Design the housing that keeps an electric screwdriver's gear motor, clutch and spindle in line. Heights start at its lower face, on the spindle's axis.

From below: a bearing of 10 x 19 x 5 mm at 0 to 5; clutch parts turning at up to 16.4 mm diameter, to 50; a bearing of 8 x 16 x 5 mm at 50 to 55, with a 2 mm spacer ring on it; then the 22 mm gear case, 57 to 80, with M3 threads in its left and right sides at 60.5. The clutch's spring pushes the upper bearing upwards.

A torque ring at 13 to 19 must be reached with a key from the left. From the right comes a 5 mm switch at 35.6, with M2 screws 9 mm either side and 1.5 mm of height setting. The head's base holds the housing by M3 screws at (±11, ±10), which reach 8.5 mm in. A fixed block passes 16 mm behind the axis.

Loads: 104 N upwards on the lower bearing, 0.56 N m on the gear case. Quantity: 30 a year.

Alignment rules this part, so all the seats are bored in one 6061 block, 30 x 28 x 80 mm. Its rear face is 14 mm from the axis, 2 mm clear of the fixed block.

The lower bearing's seat is 18.99 mm, for a press fit, and is bored from below. The step from it to the 17 mm clutch bore takes the thrust: 104 N on 56 mm2 is under 2 MPa. From above, in one set-up, come the 22.05 mm gear bore and the 16.02 mm seat of the upper bearing. That seat needs no lower shoulder, because the spring presses the bearing up against spacer and gear case.

Cross holes of 3.4 mm let two screws into the gear case, which hold it against turning. A 16 x 12 mm window on the left opens onto the torque ring. The switch's hole is 6.5 mm, which gives its 5 mm body the 1.5 mm of setting. Paint is masked off the fits.

CAD program (CadQuery, mm):

```python
"""Driver housing. Heights here count from the underside of the head's base, so the housing's lower face is at z = 20."""

import cadquery as cq

PITCH = {2: 0.4, 2.5: 0.45, 3: 0.5, 4: 0.7, 5: 0.8, 6: 1}
CLEAR = {2: 2.4, 3: 3.4, 4: 4.5, 5: 5.5, 6: 6.6}
RUN_OUT = 3  # pitches of tap hole under a blind thread
LEAD_IN = 0.4
BIG_BEARING, SMALL_BEARING, BEARING_W = (10, 12.9, 19), (8, 10.6, 16), 5  # 6800 and 688: bore, inner ring, outside
BIG_SEAT = BIG_BEARING[2] - 0.01
SLIP = 0.02
BASE_W = 28
BASE_H = 20
HOUSING_W, HOUSING_H, HOUSING_R, CLUTCH_BORE = 30, 80, 3, 17
HOUSING_HOLES = [(x, y) for x in (-11, 11) for y in (-10, 10)]
HOUSING_THREAD = 10
WINDOW = (16, 12)
HUB_BEARING_Z, GEAR_Z, GEAR_SCREW_Z = 70, 77, 80.5
TRIP_D, TRIP_Z, TRIP_HOLES, TRIP_THREAD, TRIP_SET = 5, 55.6, (-9, 9), 6, 1.5  # when the clutch slips, the edge of its sliding sleeve crosses the switch's middle
DRIVER_D = 22
RING_Z = 33
RING_H = 6
RING_MIDDLE = RING_Z + RING_H / 2


def tapped(body, face, origin, points, d, depth):
    """Blind threads and the tap holes under them."""
    body = body.faces(face).workplane(origin=origin).pushPoints(points).hole(d, depth)
    return (
        body.faces(face)
        .workplane(origin=origin)
        .pushPoints(points)
        .hole(d - PITCH[d], depth + RUN_OUT * PITCH[d])
    )


top = BASE_H + HOUSING_H
big_r = BIG_SEAT / 2
small_r = (SMALL_BEARING[2] + SLIP) / 2
driver_r = (DRIVER_D + 0.05) / 2

# the stepped bore, with a lead-in chamfer at each seat
bores = (
    cq.Workplane("XZ")
    .polyline([
        (0, BASE_H),
        (big_r + LEAD_IN, BASE_H),
        (big_r, BASE_H + LEAD_IN),
        (big_r, BASE_H + BEARING_W),
        (CLUTCH_BORE / 2, BASE_H + BEARING_W),
        (CLUTCH_BORE / 2, HUB_BEARING_Z),
        (small_r, HUB_BEARING_Z),
        (small_r, GEAR_Z - LEAD_IN),
        (small_r + LEAD_IN, GEAR_Z),
        (driver_r, GEAR_Z),
        (driver_r, top - LEAD_IN),
        (driver_r + LEAD_IN, top),
        (0, top),
    ])
    .close()
    .revolve(360, (0, 0, 0), (0, 1, 0))
)

# the torque ring is set through this window
window = (
    cq.Workplane("YZ", origin=(0, 0, RING_MIDDLE))
    .rect(*WINDOW)
    .extrude(-HOUSING_W)
    .edges("|X")
    .fillet(3.5)
)

housing = (
    cq.Workplane("XY", origin=(0, 0, BASE_H))
    .rect(HOUSING_W, BASE_W)
    .extrude(HOUSING_H)
    .edges("|Z")
    .fillet(HOUSING_R)
    .cut(bores)
)
housing = housing.faces(">X").workplane(origin=(HOUSING_W / 2, 0, GEAR_SCREW_Z)).hole(CLEAR[3])
housing = tapped(housing, "<Z", (0, 0, BASE_H), HOUSING_HOLES, 3, HOUSING_THREAD)
housing = (
    housing.faces(">X")
    .workplane(origin=(HOUSING_W / 2, 0, TRIP_Z))
    .hole(TRIP_D + TRIP_SET, HOUSING_W / 2)
)
housing = tapped(housing, ">X", (HOUSING_W / 2, 0, TRIP_Z), [(y, 0) for y in TRIP_HOLES], 2, TRIP_THREAD)
housing = housing.cut(window)

result = housing
```
